This part joins a hub motor's fixed axle to two upright 12 mm rods, 90 mm apart, on which it slides 10 mm up and down from rest. Heights are from the axle's centre: on each rod run two ball bushes, 21 mm outside and 30 long; a spring of 72 N with a 24 mm washer bears down at +74.5 mm; and a rubber stop with its top at −5.5 mm ends the downward travel. The axle, 16 mm across with two level flats 14 mm apart, crosses midway between the rods and is pressed in from below by a flat steel cap with two M6 screws 32 mm apart; it brings up to 12 N m of motor torque and 230 N of wheel load, 44 mm outboard of the rods. The wheel's inner face is 20.5 mm from the rods' plane, the base plate's notch under the axle is 54 mm wide, and we need 600 a year for indoor use.

The two bush bores must be parallel or the slide binds, so I mill the part from 30 mm aluminium bar and ream both in one set-up. At 600 a year a casting would still need the same machining.

The block is 120 mm long and 70 high. That height holds two bushes on each rod with 10 mm between them, and the 30 mm thickness leaves 4.5 mm of wall beside each 21.02 mm bore, which is sized for retaining compound.

A tongue 48 mm wide reaches 11 mm down to the axle and clears the notch by 3 mm a side. Its slot is 16.1 mm wide and 13.5 deep. The axle is 14 thick at its flats, so the cap bears on the axle and not on the tongue. Two M6 screws at 6 N m clamp with about 10 kN; on a flat 7.7 mm wide that holds about 38 N m against 12. The threads are 19 mm deep.

The part in build123d (millimetres):

```python
"""Wheel carrier. Slides on two rods; the axle lies on its flat in the tongue.

z = 0 is the block's underside, 4.5 mm above the axle's centre. BASE_Z, AXLE_Z and CARRIER_Z are heights above the floor.
"""

import math
from build123d import *

UP = (Align.CENTER, Align.CENTER, Align.MIN)
DOWN = (Align.CENTER, Align.CENTER, Align.MAX)
SIDES = (-1, 1)


def tan(degrees):
    return math.tan(math.radians(degrees))


PLATE = 3  # frame plates
PITCH = {3: 0.5, 4: 0.7, 6: 1.0}
TAP_DEPTH, DRILL_DEPTH = 19, 23  # blind M6 holes
BASE_Z = 70  # underside of the base plate, the height of a caster
BASE_TOP = BASE_Z + PLATE
WHEEL_D = 165
AXLE_Z = WHEEL_D / 2
AXLE_D = 16
AXLE_FLATS = 14
ROD_Y = 45
TRAVEL = 10
STOP_RING_T = 4
BUSH_D = 21
BUSH_SEAT_D = BUSH_D + 0.02  # H7, at its upper limit for the retaining compound
CARRIER_T, CARRIER_L, CARRIER_H = 30, 120, 70
CARRIER_Z = BASE_TOP + STOP_RING_T + TRAVEL
TONGUE_W, TONGUE_H, SEAT_W_AXLE = 48, 11, AXLE_D + 0.1
SEAT_DEPTH = AXLE_Z + AXLE_FLATS / 2 - (CARRIER_Z - TONGUE_H)  # less than the axle is thick, so the cap squeezes it
CAP_SCREW_Y = 16


def blind_m6():
    """Tapped hole that goes down from z = 0, with its chamfer and the drill's point."""
    core = (6 - PITCH[6]) / 2
    with BuildPart() as hole:
        with BuildSketch(Plane.XZ):
            Polygon((0, 0), (0, -DRILL_DEPTH - core / tan(59)), (core, -DRILL_DEPTH), (core, -TAP_DEPTH), (3, -TAP_DEPTH), (3, -0.3), (3.3, 0), align=None)
        revolve()
    return hole.part


with BuildPart() as carrier:
    Box(CARRIER_T, CARRIER_L, CARRIER_H, align=UP)
    Box(CARRIER_T, TONGUE_W, TONGUE_H, align=DOWN)
    with Locations((0, 0, -TONGUE_H)):
        Box(CARRIER_T, SEAT_W_AXLE, SEAT_DEPTH, align=UP, mode=Mode.SUBTRACT)
    with GridLocations(0, 2 * ROD_Y, 1, 2):
        Hole(BUSH_SEAT_D / 2)
    chamfer(carrier.edges().filter_by(GeomType.CIRCLE), 0.5)
    with Locations(*[Location((0, side * CAP_SCREW_Y, -TONGUE_H), (180, 0, 0)) for side in SIDES]):
        add(blind_m6(), mode=Mode.SUBTRACT)

result = carrier.part
```
